- Joins a balancer's pull rod to the crank pin of a robot's arm. Origin on the pin's axis, in the eye's middle; y along the pin, the rod comes from −z.
- Pin 40 mm. Needle bearing 40 x 50 x 20 mm in the middle, with a 40 x 50 x 5 mm seal on each side.
- Grease leaves the pin at y = −12.5 and must reach the needles.
- The fork round it is 52 mm wide inside; its web is 44 mm from the pin's axis.
- Rod 40 mm, with its shoulder at z = −86; its end M33 x 2, 33 mm long, from z = −82 to −49. It must not unscrew; a 6 x 40 mm spring pin is at hand.
- The rod's guide comes as near as z = −89.
- Pull 16.5 to 28 kN, swinging through 171°.
- 4,000 a year, outside any housing: dust and splashes.

A pull of 28 kN, repeated with every stroke, goes through a short eye with a large thread in it. I take 42CrMo4, cast near to shape with the bearing's hole cored, then milled, bored and tapped.

The eye is 46 mm wide, 3 mm clear of the fork on each side, with a 38 mm outer radius that clears the web by 6. That leaves 13 mm round the bearing: 28,000 / (2 × 13 × 46) = 23 MPa on average.

The bearing and one seal go in from one side, against a shoulder 5 mm wide. The second seal goes in from the other. The shoulder is open to 44 mm, and the grease enters there, beside the needles.

The shank is 48 x 46 mm and ends at z = −86, 3 mm short of the guide at its nearest. The rod's whole 33 mm of thread engages. A 6 mm hole crosses shank and rod at z = −58 for the spring pin; the two are drilled together.

CAD program (OpenSCAD, mm):

```openscad
// Rod eye.

$fn = 180;

STOCK = 3; // machining stock on castings
DRAFT = 1.5;
SLOPE = tan(DRAFT);
LEAD = 0.8; // lead-in chamfer of seats and shaft ends
SNUG = 0.015;

NEEDLE_OD = 50;
NEEDLE_W = 20;
SPRING_PIN_D = 6; // nominal diameter: that of the drilled hole
ROD_THREAD = 33;
ROD_PITCH = 2;
EYE_R = 38;
EYE_W = 46;
EYE_L = 86;
EYE_SHOULDER = 5; // between the eye's needle bearing and its second seal; the grease comes in here, beside the needles' track
EYE_PIN_Z = -58; // a spring pin locks the eye; eye and rod are drilled as a pair
THREAD_L = 41;
THREAD_DRILL_L = 46;

SHANK_R = 24; // half the shank's width
NECK_Z = -45; // the shank starts to widen
CHEEK_Z = -16; // the eye has its full width
NECK_FILLET = 20;
CHEEK_FILLET = 36;
CROWN_FILLET = EYE_R - 1;

eps = 0.01;

function arc(centre, r, from, to) =
    let (n = ceil($fn * abs(to - from) / 360))
    [for (i = [0:n]) let (a = from + (to - from) * i / n) centre + r * [cos(a), sin(a)]];

// Right half of the outline in x and z, from the foot to the crown, drawn in by inset
function half_outline(inset) =
    let (lean = atan((EYE_R - SHANK_R) / (CHEEK_Z - NECK_Z)))
    concat(
        [[SHANK_R - inset, -EYE_L]],
        arc([SHANK_R + NECK_FILLET, NECK_Z - NECK_FILLET * tan(lean / 2)],
            NECK_FILLET + inset, 180, 180 - lean),
        arc([EYE_R - CHEEK_FILLET, CHEEK_Z + CHEEK_FILLET * tan(lean / 2)],
            CHEEK_FILLET - inset, -lean, 0),
        arc([EYE_R - CROWN_FILLET, EYE_R - CROWN_FILLET],
            CROWN_FILLET - inset, 0, 90)
    );

function outline(inset) =
    let (half = half_outline(inset), n = len(half))
    concat(half, [for (i = [n - 1:-1:0]) [-half[i][0], half[i][1]]]);

// Drafted both ways from the parting plane y = 0
module eye_outside() {
    levels = [-EYE_W / 2, 0, EYE_W / 2];
    n = len(outline(0));
    rotate([90, 0, 0])
        polyhedron(
            points = [for (h = levels) for (p = outline(abs(h) * SLOPE)) [p[0], p[1], h]],
            faces = concat(
                [[for (i = [0:n - 1]) i]],
                [[for (i = [n - 1:-1:0]) 2 * n + i]],
                [for (k = [0, 1]) for (i = [0:n - 1])
                    let (j = (i + 1) % n)
                    [k * n + i, (k + 1) * n + i, (k + 1) * n + j, k * n + j]]
            )
        );
}

module eye_room() {
    rotate([90, 0, 0])
        cylinder(r = NEEDLE_OD / 2 - STOCK, h = 90, center = true);
}

// A bearing seat with its mouth at z = 0, going down
module bore(d, depth) {
    r = d / 2;
    rotate_extrude()
        polygon([[0, -depth], [r, -depth], [r, -LEAD], [r + LEAD, 0], [r + LEAD, eps], [0, eps]]);
}

// The rod's thread at its major diameter, and its core hole with the drill's tip
module eye_thread() {
    core = ROD_THREAD - ROD_PITCH;
    translate([0, 0, -EYE_L])
        rotate_extrude()
            polygon([
                [0, -eps],
                [ROD_THREAD / 2, -eps],
                [ROD_THREAD / 2, THREAD_L],
                [core / 2, THREAD_L],
                [core / 2, THREAD_DRILL_L],
                [0, THREAD_DRILL_L + 0.3 * core]
            ]);
}

difference() {
    eye_outside();
    eye_room();
    translate([0, EYE_W / 2, 0])
        rotate([-90, 0, 0])
            bore(NEEDLE_OD - SNUG, (EYE_W + NEEDLE_W) / 2);
    translate([0, -EYE_W / 2, 0])
        rotate([90, 0, 0])
            bore(NEEDLE_OD, (EYE_W - NEEDLE_W) / 2 - EYE_SHOULDER);
    eye_thread();
    translate([0, 0, EYE_PIN_Z])
        rotate([90, 0, 0])
            cylinder(d = SPRING_PIN_D, h = EYE_W + 2, center = true);
}
```
